A small steel pallet rocks quickly, 9.5 degrees each way, between the two plates of a clockwork toy motor. This part is its axle. Heights are from the motor's mid-plane.

- The plates are 0.5 mm thick, with inner faces at −9 and +9 and holes of 1.6. Leave 0.2 of float at each.
- The pallet is 1.2 thick with a bore of 2.0. It must sit from 1.8 to 3.0, square and unable to turn on the axle, and it goes on from the upper end.
- At assembly a jig under the lower plate holds the axle upright by 2 mm of its end.
- The upper plate is then lowered over several shafts. It must already be on the star's shaft, which ends at 14.4, before it meets this one.
- A star wheel turns beside it: stay within 2.3 of the axis.
- We need 20,000 a year and can't afford turning.

Without turning, the steps have to be formed on the header, from soft cold-heading steel.

The thick part, 2.8 mm across, runs from −8.8 to 1.8. Its lower end bears on the plate, and its upper end is the shoulder that sets the pallet's height and keeps it square. It stays inside the 2.3 mm radius.

Above it the shank is 1.95 mm, so the pallet slides down freely until a short knurl, 2.05 over its crests, bites into the 2.0 bore. The knurl is 1.5 mm long and covers the pallet's full thickness. The shank ends at 8.8 as the second bearing shoulder.

Both pivots are 1.5 mm, with 0.1 of play. The lower one ends at −11.5, 2 mm below the plate, for the jig. The upper one ends at 13.2, 1.2 short of the star's shaft, and is pointed to find its hole.

The part in OpenSCAD (millimetres):

```openscad
// Pallet staff.

$fn = 96;

PIVOT_D = 1.5;  // the star's wire and the pallet's pivots
PRESS = 0.05;
LEAD_IN = 0.3;
POINT = [0.6, 0.7];  // tip and length of the cone that finds the upper plate's hole
FRAME_HALF = 9;  // inside the motor's plates
END_FLOAT = 0.2;
TRAIN_HALF = FRAME_HALF - END_FLOAT;
STAR_Z = [0.2, 1.6, 3.2];  // where hub, star and pinion begin
PALLET_T = 1.2;
PALLET_BORE = 2;
STAFF_D = [PALLET_BORE - 0.05, 2.8];  // the shank that the pallet slides along, the shoulder that it stops on
STAFF_KNURL = [PALLET_BORE + PRESS, 1.5];  // over its crests, long
PALLET_Z = (STAR_Z[1] + STAR_Z[2] - PALLET_T) / 2;
PIVOT_END = 11.5;  // through the frame into the jig that holds the shafts upright
PALLET_END = 13.2;

STAFF_KNURL_Z = [PALLET_Z, PALLET_Z + STAFF_KNURL[1]];

rotate_extrude()
    polygon([
        [0, -PIVOT_END],
        [PIVOT_D / 2 - LEAD_IN, -PIVOT_END],
        [PIVOT_D / 2, -PIVOT_END + LEAD_IN],
        [PIVOT_D / 2, -TRAIN_HALF],
        [STAFF_D[1] / 2, -TRAIN_HALF],
        [STAFF_D[1] / 2, PALLET_Z],
        [STAFF_KNURL[0] / 2, STAFF_KNURL_Z[0]],
        [STAFF_KNURL[0] / 2, STAFF_KNURL_Z[1]],
        [STAFF_D[0] / 2, STAFF_KNURL_Z[1]],
        [STAFF_D[0] / 2, TRAIN_HALF],
        [PIVOT_D / 2, TRAIN_HALF],
        [PIVOT_D / 2, PALLET_END - POINT[1]],
        [POINT[0] / 2, PALLET_END],
        [0, PALLET_END],
    ]);
```
